Two of these blocks hold the ends of a router jig's guide rails and slide along fixed arms to set the joint's fit. Datum: the middle of the front face; y to the rear, z up.

- Arm: 19 × 4.8 mm, along y through x 0, z 0. It carries an index line that must be readable from y 17 to y 51. Each millimetre of slide moves both flanks of a pin by 0.14 mm, which changes the fit by 0.28 mm; users need steps of 0.2 mm.
- Rails, along x at z 0, ending 12.8 mm from the middle: one 19.05 × 6.35 mm, from y 14.2 to 33.25; one 6.35 mm square, from y 45.7 to 52.05.
- An M5 thumbscrew pushes on the arm's outer edge at y 38.5 with 400 N. An M5 × 12 set screw locks the flat rail.
- The rails must stand square to the arm.
- The set is used either way up. The router passes over it, so nothing may stand beyond z ±5.
- 10,000 a year, for both ends.

Sockets, tunnel and scale all fall out of one zinc die casting with slides, 48.6 × 61 × 10 mm. The sockets are on both sides and the ticks on both faces, so a single part serves either end and either way up.

The tunnel is broached parallel to 19.3 × 5.0 mm, because a drafted one would let the block rock. The thumbscrew then takes up the 0.3 mm of side play by seating the block on one edge of the arm.

Squareness comes from the flat rail's socket. Its rear wall, at y 33.25, has no draft, and the set screw, threaded in from the front face at x 19.5, presses the rail against it. The square rail's socket is loose. The sockets are 12 mm deep, which leaves 2.6 mm of metal beside the tunnel.

A window from y 17 to 51 shows the index line, with ticks every 1 mm, longer at each fifth. A whole division is 0.28 mm of fit, too coarse for the 0.2 mm steps; the user must also set the line midway between two ticks, which gives steps of 0.14 mm. A second, shorter window has its own ticks. Pockets from below save zinc.

The part in FreeCAD (millimetres):

```python
"""Scale block."""

import math

import FreeCAD as App
import Part
from FreeCAD import Vector

DRAFT, CORE_DRAFT = 1, 2.5
PLAY = 0.2
RAIL_PLAY = 0.3
ARM_WIDE = 19
ARM_THICK = 4.8
FINGER_THICK = 10
FINGER_Y = -22
RAIL_Y = 42.7
RAIL_WIDE = 19.05
RAIL_THICK = 6.35
BLOCK_WIDE, BLOCK_LONG, BLOCK_Y, BLOCK_SOCKET, BLOCK_WALL = 48.6, 61, 6.5, 12, 2.5
WINDOWS = [(3, 8.5, 17, 51, 1), (-7.5, -2.5, 18, 40, -1)]  # x, x, y, y, side of the ticks
TICK_PITCH, TICK_WIDE, TICK_LONG, TICK_DEEP = 1, 0.4, 2.5, 0.3  # a division moves each pin flank by 0.14
SET_X = 19.5
M5 = 5
THUMB_Y = 38.5
TUNNEL = ARM_WIDE + RAIL_PLAY, ARM_THICK + PLAY
SOCKET_Y = FINGER_Y + RAIL_Y - BLOCK_Y


def span(x0, x1, y0, y1, radius, z=0, inset=0):
    """A rounded rectangle by its limits."""
    arcs = [
        Part.makeCircle(radius - inset, Vector(x, y, z), Vector(0, 0, 1), angle, angle + 90)
        for x, y, angle in (
            (x1 - radius, y1 - radius, 0),
            (x0 + radius, y1 - radius, 90),
            (x0 + radius, y0 + radius, 180),
            (x1 - radius, y0 + radius, 270),
        )
    ]
    edges = []
    for arc, following in zip(arcs, arcs[1:] + arcs[:1]):
        edges += [arc, Part.makeLine(arc.Vertexes[-1].Point, following.Vertexes[0].Point)]
    return Part.Wire(edges)


def drafted(limits, height, draft):
    """A core on a rounded rectangle, narrowing upwards."""
    inset = height * math.tan(math.radians(draft))
    return Part.makeLoft([span(*limits), span(*limits, z=height, inset=inset)], True, True)


def socket_cores():
    """For both rails. The seat that the screw presses the finger rail on is square to the tunnel; the other walls have the draft."""
    seat, window = SOCKET_Y + RAIL_WIDE, RAIL_THICK / 2 + 0.35
    side = App.Placement(
        Vector(BLOCK_WIDE / 2, 0, 0),
        App.Rotation(Vector(0, 1, 0), Vector(0, 0, -1), Vector(-1, 0, 0), "ZXY"),
    )
    finger = drafted((SOCKET_Y - 0.5, seat + 1, -window, window, 0.5), BLOCK_SOCKET, DRAFT)
    finger.Placement = side
    finger = finger.common(
        Part.makeBox(2 * BLOCK_WIDE, seat, FINGER_THICK, Vector(-BLOCK_WIDE, 0, -FINGER_THICK / 2))
    )
    other = drafted((THUMB_Y + M5, BLOCK_LONG - BLOCK_WALL, -window, window, 0.5), BLOCK_SOCKET, DRAFT)
    other.Placement = side
    return finger, other


def block_casting():
    top = FINGER_THICK / 2
    block = Part.makeBox(BLOCK_WIDE, BLOCK_LONG, FINGER_THICK, Vector(-BLOCK_WIDE / 2, 0, -top))
    block = block.makeChamfer(0.4, block.Edges)
    pocket = drafted(  # cored from below
        (ARM_WIDE / 2 + 2, SET_X - 4, 2, SOCKET_Y - 2.5, 1), FINGER_THICK - BLOCK_WALL, CORE_DRAFT
    )
    pocket.translate(Vector(0, 0, -top))
    cores = Part.makeCompound([*socket_cores(), pocket])  # on both sides, so one block serves either end
    block = block.cut(cores).cut(cores.mirror(Vector(0, 0, 0), Vector(1, 0, 0)))

    for x0, x1, y0, y1, _ in WINDOWS:
        window = Part.Face(span(x0, x1, y0, y1, 0.5, z=-top))
        block = block.cut(window.extrude(Vector(0, 0, FINGER_THICK)))

    ticks = []  # ticks beside the windows, on both faces
    for x0, x1, y0, y1, side in WINDOWS:
        edge = x1 if side > 0 else x0
        for i, y in enumerate(range(y0 + TICK_PITCH, y1, TICK_PITCH)):
            start, end = edge - side, edge + side * TICK_LONG * (1 if i % 5 else 1.6)
            corner = Vector(min(start, end), y - TICK_WIDE / 2, top - TICK_DEEP)
            ticks.append(Part.makeBox(abs(end - start), TICK_WIDE, TICK_DEEP, corner))
    ticks = Part.makeCompound(ticks)
    return block.cut(ticks).cut(ticks.mirror(Vector(0, 0, 0), Vector(0, 0, 1)))


# the tunnel is broached parallel
tunnel = Part.makeBox(TUNNEL[0], BLOCK_LONG, TUNNEL[1], Vector(-TUNNEL[0] / 2, 0, -TUNNEL[1] / 2))
thumb_hole = Part.makeCylinder(M5 / 2, 2 * BLOCK_WIDE, Vector(-BLOCK_WIDE, THUMB_Y, 0), Vector(1, 0, 0))
set_holes = Part.makeCompound(
    [Part.makeCylinder(M5 / 2, SOCKET_Y, Vector(x, 0, 0), Vector(0, 1, 0)) for x in (-SET_X, SET_X)]
)

result = block_casting().cut(tunnel).cut(thumb_hole).cut(set_holes).removeSplitter()
Part.show(result)
```
